A cloth sleeve covers each upright of a worn arm support and is open down its front, so that it can be wrapped on. Design the flap that closes this opening. A wearer opens it to reach a height button; the workshop opens it for repairs.

Take the upright's tube axis as datum. The sleeve's nose is 15 mm ahead of it and 23 mm wide. From there both flanks slant back and outward, reaching 26.7 mm from the middle at 14 mm behind the axis. The sleeve's two cut edges lie on these flanks, 11 mm ahead of the axis. The opening is 312 mm high, from the hem to the hood's rim.

The flap is sewn to the outer flank. On the inner flank the sleeve carries a 13 mm loop tape along its edge, and your flap gets the matching hook tape; each is 1 mm thick. The left upright mirrors the right.

The flap has to bridge the nose, hold on one flank and peel open on the other. A plain strip of 1 mm fabric does this. It is cut on the laser, which seals the edges, so no hem adds thickness under the tape.

Across, it covers 18 mm of the outer flank, about 25 mm over the nose and 18 mm of the inner flank: 61 mm in all. On each flank it laps the sleeve's cut edge by 13.5 mm. That takes the seam on the outer side and the full 13 mm of tape on the inner side.

The inner flank of the flap stands 2 mm further out than the outer one, because hook and loop tape lie beneath it. The nose corners are rolled at 5 mm.

It is 310.5 mm high, so it stops just short of the hem's end and of the hood's rim. As a plain rectangle it also fits the other upright when turned over.

The model, in build123d:

```python
"""Placket."""

import math
from build123d import *

CLOTH_T = 1
SEAM = 6
SLEEVE_Z = (117, 421)
SLEEVE_HALF = 26.7
SLEEVE_FRONT = 15
SLEEVE_SHOULDER, SLEEVE_NOSE, SLEEVE_RADII = -14, 11.5, (13, 25, 5)  # radii: rear, shoulder, nose
HEM = [(SLEEVE_Z[0] + SEAM, 0), (119, 0), (115, 0), (111, 0), (107, 0.3), (105, 1), (103, 2)]  # height, and how far it is gathered in
PLACKET_X = -1
HOOD_RIM = SLEEVE_Z[1] - SEAM


def facing(point, way):
    """The place of a part whose +z points that way."""
    return Plane(origin=point, z_dir=way).location


def spot(place, *point):
    return (place * Pos(*point)).position


def way(place, *direction):
    return spot(place, *direction) - place.position


class Drape:
    """A layer of cloth or sheet that runs through points: flat from one to the next, and rolled at each with its radius.

    across lies in each flat, to the left of the run; the layer stands from lift to lift + t above those flats.
    """

    def __init__(self, points, across, radii, t, lift=None):
        self.points, self.t = [Vector(p) for p in points], t
        lift = -t / 2 if lift is None else lift
        runs = [(b - a).normalized() for a, b in zip(self.points, self.points[1:])]
        across = across if isinstance(across, list) else [across] * len(runs)
        radii = radii if isinstance(radii, list) else [radii] * (len(runs) - 1)
        self.normals = [run.cross(Vector(a)).normalized() for run, a in zip(runs, across)]
        self.places = [Plane(self.points[0] + self.normals[0] * lift, runs[0], self.normals[0]).location]
        self.rolls = []  # start in the pattern, direction, angle, inside radius, length
        for k, radius in enumerate(radii):
            normal, following = self.normals[k : k + 2]
            onward = normal.cross(following).cross(normal).normalized()
            onward *= math.copysign(1, onward.dot(runs[k]))
            angle = math.atan2(-following.dot(onward), following.dot(normal))
            inside = radius - lift - t if angle > 0 else radius + lift
            start = self.laid(k, self.points[k + 1] - onward * radius * math.tan(abs(angle) / 2))
            onward = way(self.places[k].inverse(), *onward)
            self.rolls.append((start, onward, math.degrees(angle), inside, abs(angle) * (inside + t / 2)))
            self.places.append(self.places[k] * self.rolled(k, 1))

    def laid(self, k, point):
        """Where a point over flat k lies in the pattern."""
        point = spot(self.places[k].inverse(), *point)
        return Vector(point.X, point.Y)

    def upright(self, k, point):
        """The same as a place in the pattern, whose y is the piece's z."""
        up = self.laid(k, Vector(point) + Vector(0, 0, 1)) - self.laid(k, point)
        return Pos(self.laid(k, point)) * Rot(0, 0, math.degrees(math.atan2(-up.X, up.Y)))

    def rolled(self, k, share):
        """The move that takes the pattern to that share of roll k."""
        start, onward, angle, inside, length = self.rolls[k]
        frame = Plane(start + Vector(0, 0, inside + self.t if angle > 0 else -inside), onward, (0, 0, 1)).location
        return frame * Rot(0, -angle * share, 0) * Pos(-length * share, 0, 0) * frame.inverse()

    def edge(self, offsets):
        """The pattern's line that lies so far to the left of each point."""
        offsets = offsets if isinstance(offsets, list) else [offsets] * len(self.points)
        line = []
        for k in range(len(self.places)):
            a, b = self.laid(k, self.points[k]), self.laid(k, self.points[k + 1])
            left = Vector(0, 0, 1).cross(b - a).normalized()
            a, b = a + left * offsets[k], b + left * offsets[k + 1]
            for j, end, share in ((k - 1, a, 1), (k, b, 0)):
                if 0 <= j < len(self.rolls):
                    start, onward, _, _, length = self.rolls[j]
                    end = a + (b - a) * (((start - a).dot(onward) + share * length) / (b - a).dot(onward))
                line.append(end)
        return line

    def band(self, left, right=None, corners=(0, 0)):
        """The pattern between two such lines, with the corner radii of its first and last end."""
        right = right if right is not None else [-v for v in left] if isinstance(left, list) else -left
        a, b = self.edge(right), self.edge(left)
        face = Face(Wire.make_polygon(a + b[::-1]))
        for radius, ends in zip(corners, ((a[0], b[0]), (a[-1], b[-1]))):
            if radius:
                face = face.fillet_2d(radius, [v for v in face.vertices() if min((Vector(v) - e).length for e in ends) < 1e-6])
        return face

    def fold(self, pattern):
        """The solid that a pattern gives when it is rolled up."""
        rest, solids = pattern.faces(), []
        for k, place in enumerate(self.places):
            flats, rest = (rest, []) if k == len(self.rolls) else self.parted(rest, k, 0)
            solids += [Solid.extrude(face, (0, 0, self.t)).moved(place) for face in flats]
            if rest:
                strips, rest = self.parted(rest, k, 1)
                solids += [self.roll(face, k).moved(place) for face in strips]
        return solids[0].fuse(*solids[1:], tol=1e-4) if len(solids) > 1 else solids[0]

    def parted(self, faces, k, share):
        start, onward, _, _, length = self.rolls[k]
        knife = Plane(start + onward * length * share, z_dir=onward)
        parts = []
        for face in faces:
            halves = face.split(knife, Keep.ALL)
            parts += [f for half in (halves if isinstance(halves, list) else [halves]) for f in half.faces()]
        behind = [(f.center(CenterOf.MASS) - knife.origin).dot(onward) < 0 for f in parts]
        return [f for f, b in zip(parts, behind) if b], [f for f, b in zip(parts, behind) if not b]

    def roll(self, face, k):
        """A strip that crosses its roll squarely is revolved, and any other is lofted."""
        start, onward, angle, inside, length = self.rolls[k]
        left, up = Vector(0, 0, 1).cross(onward), Vector(0, 0, self.t)
        rim = [e @ (j / n) - start for e in face.outer_wire().order_edges() for n in [1 if e.geom_type == GeomType.LINE else 40] for j in range(n)]
        rim = [(p.dot(onward) / length, p.dot(left)) for p in rim]
        steps, sections = 3 + int(abs(angle) / 15), []
        for share in (j / steps for j in range(steps + 1)):
            cuts = [v for u, v in rim if abs(u - share) < 1e-5]
            cuts += [v + (w - v) * (share - u) / (x - u) for (u, v), (x, w) in zip(rim, rim[1:] + rim[:1]) if min(u, x) + 1e-5 <= share <= max(u, x) - 1e-5]
            a, b = (start + onward * length * share + left * v for v in (min(cuts), max(cuts)))
            sections.append(Wire.make_polygon([a, b, b + up, a + up]).moved(self.rolled(k, share)))
            if all(min(abs(v - min(cuts)), abs(v - max(cuts))) < 1e-5 for _, v in rim):
                axis = Axis(start + Vector(0, 0, inside + self.t if angle > 0 else -inside), left * math.copysign(1, -angle))
                return Solid.revolve(Face(sections[0]), abs(angle), axis)
        return Solid.make_loft(sections)


def sewn(drape, pattern):
    """A piece cut flat to its pattern and laid along its drape."""
    folded = drape.fold(pattern)
    with BuildPart() as piece:
        add(folded)
    return piece.part


UP = Vector(0, 0, 1)


def flank_point(x):
    """On the sleeve's slanted face, between its shoulder and its nose."""
    return Vector(x, SLEEVE_HALF + (x - SLEEVE_SHOULDER) * (SLEEVE_NOSE - SLEEVE_HALF) / (SLEEVE_FRONT - SLEEVE_SHOULDER), 0)


PLACKET_Z = (HEM[-1][0] + 1, HOOD_RIM - 0.5)
FLANK = (flank_point(1) - flank_point(0)).normalized()


def cut_placket():
    """The flap that is sewn down the sleeve's outer flank; it wraps the nose, and lies on the two tapes of the inner flank."""
    outer = [flank_point(x) for x in (PLACKET_X, SLEEVE_FRONT)]
    inner = [Vector(p.X, -p.Y - 2 * CLOTH_T / FLANK.X) for p in outer]
    drape = Drape([*inner, *outer[::-1]], UP, SLEEVE_RADII[2], CLOTH_T, 0)
    return drape, drape.band((PLACKET_Z[1] - PLACKET_Z[0]) / 2)


def across(x, y, z, toward=1):
    return facing((x, y, z), (0, toward, 0))


result = sewn(*cut_placket())
```
